We need the plate that shuts the underside of a coating robot's round base and carries the clamp for the cables inside it. Take the base's centre as datum.

- The base has a flat seat for it, recessed 12 mm above the floor and 406 mm in diameter, round an opening of about 376 mm. Twelve M5 threads lie on a 390 mm circle, the first 15° from the x axis.
- A gasket, 1.2 mm thick when squeezed, goes between.
- A cable clamp stands on the inner face, with two M5 threads at x = -58, y = ±15. Its screws come from below, each on a 1 mm sealing washer, with heads 5 mm high.

Nothing may touch the floor. The load is the clamp and under 1 kg of cable. Coating powder lies about outside. 300 a year.

This is a flat lid with almost no load, so it is a laser-cut disc of 5052 aluminium, painted. It needs no tool and no machining.

The height under the seat limits the thickness. Gasket 1.2, sheet 3.04, washer 1 and screw head 5 add up to 10.2 mm, which leaves 1.8 mm above the floor.

The disc is 404 mm across, so it drops into the 406 mm recess with 1 mm all round. The twelve rim holes are 5.5 mm and sit about 101 mm apart, so the sheet presses the gasket along the whole rim. Two more 5.5 mm holes take the clamp's screws. There is no other opening, so powder has only the gasket and two sealed screws to get past.

The model, in build123d:

```python
"""Floor plate."""

import math
from build123d import *

SHEET = 3.04
CLEARANCE = {3: 3.4, 4: 4.5, 5: 5.5, 6: 6.6, 8: 9, 10: 11, 12: 13.5, 16: 18}
FLOOR_D = 404
FLOOR_CIRCLE = 390
CLEAT_X = -58
CLEAT_PITCH = 30


def polar(r, angle):
    return r * math.cos(math.radians(angle)), r * math.sin(math.radians(angle))


FLOOR_SCREWS = [polar(FLOOR_CIRCLE / 2, 30 * k + 15) for k in range(12)]
CLEAT_HOLES = [(CLEAT_X, -CLEAT_PITCH / 2), (CLEAT_X, CLEAT_PITCH / 2)]


def sized(points, d):
    return [(x, y, d) for x, y in points]


shape = Face(Wire.make_circle(FLOOR_D / 2))
thickness = SHEET
holes = sized(FLOOR_SCREWS + CLEAT_HOLES, CLEARANCE[5])
window = None

with BuildPart() as part:
    extrude(shape, amount=thickness)
    if window:
        extrude(window, amount=thickness, mode=Mode.SUBTRACT)
    for d in sorted({d for _, _, d in holes}):
        with Locations(*[(x, y) for x, y, size in holes if size == d]):
            Hole(d / 2)

result = part.part
```
